We need a pipe that wets the glass beside an 843 mm long, 100 mm diameter brush. Take the brush's axis and the middle between the end walls as datum; the brush's own middle lies 2 mm nearer its driven end. The pipe's axis lies 42 mm outward and 47.5 mm up, under a cover whose side is 55 mm out and whose top is 58 mm up. The end walls leave 857 mm of length. The cover has openings for M6 studs at 140 mm pitch, six in all, and for a feed elbow at the middle.

The glass is 40 mm below the axis. Seven flat-fan nozzles, 110 degrees and 0.25 l/min at 2 bar, have M6 x 0.75 taper threads, as does the elbow. Nozzle tips stand 8 mm off the pipe. The spray should reach the glass without hitting bristles or cover first. Twenty a year, tap water, outdoors.

The space suits a 16 mm round tube: it clears both the bristles and the cover's side by about 5 mm, and stock pipe clips fit it. I saw 6063-T6 tube to 833 mm. A 3 mm cap welded on each end makes 839 mm, which leaves 9 mm at each end wall.

The 3 mm wall is curved, so 2.4 mm of it closes right round a 6 mm hole. That gives the taper threads three full turns to seal in, with no welded bosses. The 10 mm bore would carry even the full 1.75 l/min at under 0.4 m/s, so all seven nozzles see nearly the same pressure.

The nozzles point down and 14 degrees outward. The spray's centre passes the bristles by 2.2 mm at the nearest. At the height of the brush's axis it is 53.8 mm out, still inside the line of the cover at 55. Each fan is about 210 mm wide on the glass, so a pitch of 121 mm overlaps well and covers both brush ends. The feed thread is on top, at the middle.

CAD program (build123d, mm):

```python
"""Short spray bar. The origin is on the pipe's axis at its mid-length, 42 outward and 47.5 up from the brush's axis; x points outward, y along the pipe and z up."""

import math
from build123d import *

LENGTH = 3460
TUBE = 20
JOINT = {-1: 1120, 1: 1250}  # from each end of the machine's frame to a joint in it, left and right
HANGER_T = 4
CLEAR = {3: 3.4, 4: 4.5, 5: 5.5, 6: 6.6}  # clearance holes, ISO 273
BRUSH_D = 100
BRUSH_ROWS, BRUSH_LEAD, TUFT_PITCH, TUFT_ROOT, TUFT_TIP = 8, 900, 25, (4, 14), (14, 23)
SLEEVE_D, SLEEVE_END, CORE_D, CORE_WALL = 42, 9, 32, 1.5  # under its 17 N the longest core bows 0.3 and tilts its bearings by 3 minutes
SLEEVE_GROWTH = 4  # the sleeve is pinned at the driven end only, and stops so far short of the other
FLOAT = (3.5, 1.5)
STANDOFF = 30
CHEEK_T = 10
CHEEK_SIDE = (18, 52)
HOOD_W, HOOD_Z, HOOD_T, HOOD_R, HOOD_GAP = 110, 58, 1.2, 2, 0.5  # inside sizes, from the brush's axis
HOOD_SCREW_Z = (26, 44)
BAR = 16
BAR_WALL = 3
BAR_X = 42
BAR_SHORT = 12
CLIPS = 6
CLIP_RUN = 5  # the clips are set on the bar by hand, so their studs pass slots in the hood, under the nuts' flanges
NOZZLES = 7
NOZZLE_TILT = 14
KINDS = {  # side, length of its frame, distance between the spray bar's clips, feed from the middle
    "left": (-1, JOINT[-1], 165, 165),
    "right": (1, JOINT[1], 165, 330),
    "long": (-1, LENGTH - 2 * JOINT[-1], 165, 0),
    "short": (1, LENGTH - 2 * JOINT[1], 140, 0),
}
ELBOW_NECK = (8, 4)
STUB_NECK = (16, 3)
STUB_COLLAR = 2
PIN_D = 4
PIN_AT = 8
ON_FLOOR = (Align.CENTER, Align.CENTER, Align.MIN)
PX = (1, 0, 0)
PY = (0, 1, 0)


def facing(way, x=0, y=0, z=0):
    """A place whose z points that way; where z lies level, its y points up."""
    return Location(Plane((x, y, z), x_dir=PX if way[2] else (-way[1], way[0], 0), z_dir=way))


def span(kind):
    """Length of a brush with its cover and belt drive: between the two plates that it hangs on, less its play."""
    return round(KINDS[kind][1] - 2 * (TUBE + HANGER_T) - sum(FLOAT))


def hood_length(kind):
    return span(kind) - STANDOFF


def bar_length(kind):
    return hood_length(kind) - 2 * (CHEEK_T + BAR_SHORT)


STUB_STEP = STUB_NECK[1] + STUB_COLLAR
CORE_FROM = STANDOFF + CHEEK_T + STUB_STEP


def core_length(kind):
    return span(kind) - CORE_FROM - CHEEK_T - STUB_STEP


def clip_places(kind):
    return [(k - (CLIPS - 1) / 2) * KINDS[kind][2] for k in range(CLIPS)]


def nozzle_places(kind):
    return [(k - (NOZZLES - 1) / 2) * (core_length(kind) // NOZZLES) for k in range(NOZZLES)]


def nozzle_seats(kind):
    return [Location((0, y, 0), (0, KINDS[kind][0] * (180 - NOZZLE_TILT), 0)) * Pos(0, 0, BAR / 2) for y in nozzle_places(kind)]


def hood_openings(kind):
    """Slots for the clips' studs, and a hole for the feed elbow's neck, which places the bar lengthwise."""
    side, _, _, feed = KINDS[kind]
    with BuildSketch() as openings:
        with Locations(*[(side * BAR_X, y) for y in clip_places(kind)]):
            SlotCenterToCenter(CLIP_RUN, CLEAR[6], rotation=90)
        with Locations((side * BAR_X, feed)):
            Circle((ELBOW_NECK[0] + 0.5) / 2)
    return openings.sketch


def make_hood(kind):
    """A channel over the brush; the tabs at its ends are screwed to the end walls."""
    length, half = hood_length(kind), HOOD_W / 2
    with BuildPart() as hood:
        with BuildSketch(Plane.XZ) as section:
            with Locations((0, CHEEK_SIDE[0])):
                Rectangle(HOOD_W + 2 * HOOD_T, HOOD_Z + HOOD_T - CHEEK_SIDE[0], align=(Align.CENTER, Align.MIN))
                fillet(section.vertices().group_by(Axis.Y)[-1], HOOD_R + HOOD_T)
            with Locations((0, HOOD_Z)):
                RectangleRounded(HOOD_W, HOOD_Z, HOOD_R, align=(Align.CENTER, Align.MAX), mode=Mode.SUBTRACT)
        extrude(amount=length / 2, both=True)
        with Locations((0, -length / 2, CHEEK_SIDE[1]), (0, length / 2, CHEEK_SIDE[1])):
            Box(2 * HOOD_W, 2 * (CHEEK_T + HOOD_GAP), HOOD_Z, align=ON_FLOOR, mode=Mode.SUBTRACT)
        with Locations(*[facing(PX, half, s * (length - CHEEK_T) / 2, z) for s in (-1, 1) for z in HOOD_SCREW_Z]):
            Cylinder(CLEAR[4] / 2, 3 * HOOD_W, mode=Mode.SUBTRACT)
        with BuildSketch(Plane.XY.offset(HOOD_Z + HOOD_T)):
            add(hood_openings(kind))
        extrude(amount=-2 * HOOD_T, mode=Mode.SUBTRACT)
    return hood.part


def make_spray_bar(kind):
    """Hangs in clips under the hood. The nozzles and the feed elbow have taper threads, which seal in one wall wherever they are aimed."""
    with BuildPart() as bar:
        with BuildSketch(Plane.XZ):
            Circle(BAR / 2)
            Circle(BAR / 2 - BAR_WALL, mode=Mode.SUBTRACT)
        extrude(amount=bar_length(kind) / 2, both=True)
        with Locations(*nozzle_seats(kind), Pos(0, KINDS[kind][3], BAR / 2)):
            Cylinder(6 / 2, 2 * BAR_WALL + 3, mode=Mode.SUBTRACT)
    return bar.part


def make_core(kind):
    length = core_length(kind)
    with BuildPart() as core:
        with BuildSketch():
            Circle(CORE_D / 2)
            Circle(CORE_D / 2 - CORE_WALL, mode=Mode.SUBTRACT)
        extrude(amount=length)
        with Locations(facing(PY, 0, 0, PIN_AT), facing(PY, 0, 0, length - PIN_AT)):
            Cylinder(PIN_D / 2, 2 * CORE_D, mode=Mode.SUBTRACT)
    return core.part


def make_brush(kind):
    """Bought: a polypropylene sleeve, which takes up no water, with helical rows of nylon tufts right to its ends."""
    length = core_length(kind) - SLEEVE_GROWTH
    pitches = round((length - 2 * SLEEVE_END) / TUFT_PITCH)
    places = [SLEEVE_END + k * (length - 2 * SLEEVE_END) / pitches for k in range(pitches + 1)]
    root, tip = SLEEVE_D / 2 - 1, math.sqrt(BRUSH_D**2 - TUFT_TIP[0] ** 2) / 2
    spread = [(a - b) / 2 for a, b in zip(TUFT_TIP, TUFT_ROOT)]
    with BuildPart() as tuft:
        with Locations((0, (root + tip) / 2)):
            Wedge(TUFT_ROOT[0], tip - root, TUFT_ROOT[1], *[-s for s in spread], *[a - s for a, s in zip(TUFT_TIP, spread)])
    with BuildPart() as brush:
        add(make_ring(SLEEVE_D, CORE_D + 0.2, length))
        with Locations(facing(PY, 0, 0, PIN_AT)):
            Cylinder(PIN_D / 2, 2 * SLEEVE_D, mode=Mode.SUBTRACT)
        with Locations(*[Location((0, 0, z), 360 * (z - places[0]) / BRUSH_LEAD) for z in places]), PolarLocations(0, BRUSH_ROWS, 180 / BRUSH_ROWS):
            add(tuft.part)
    return brush.part


def make_ring(outside, bore, length):
    with BuildPart() as ring:
        with BuildSketch():
            Circle(outside / 2)
            Circle(bore / 2, mode=Mode.SUBTRACT)
        extrude(amount=length)
    return ring.part


hood, bar, core, brush = ({kind: make(kind) for kind in KINDS} for make in (make_hood, make_spray_bar, make_core, make_brush))

result = bar['short']
```
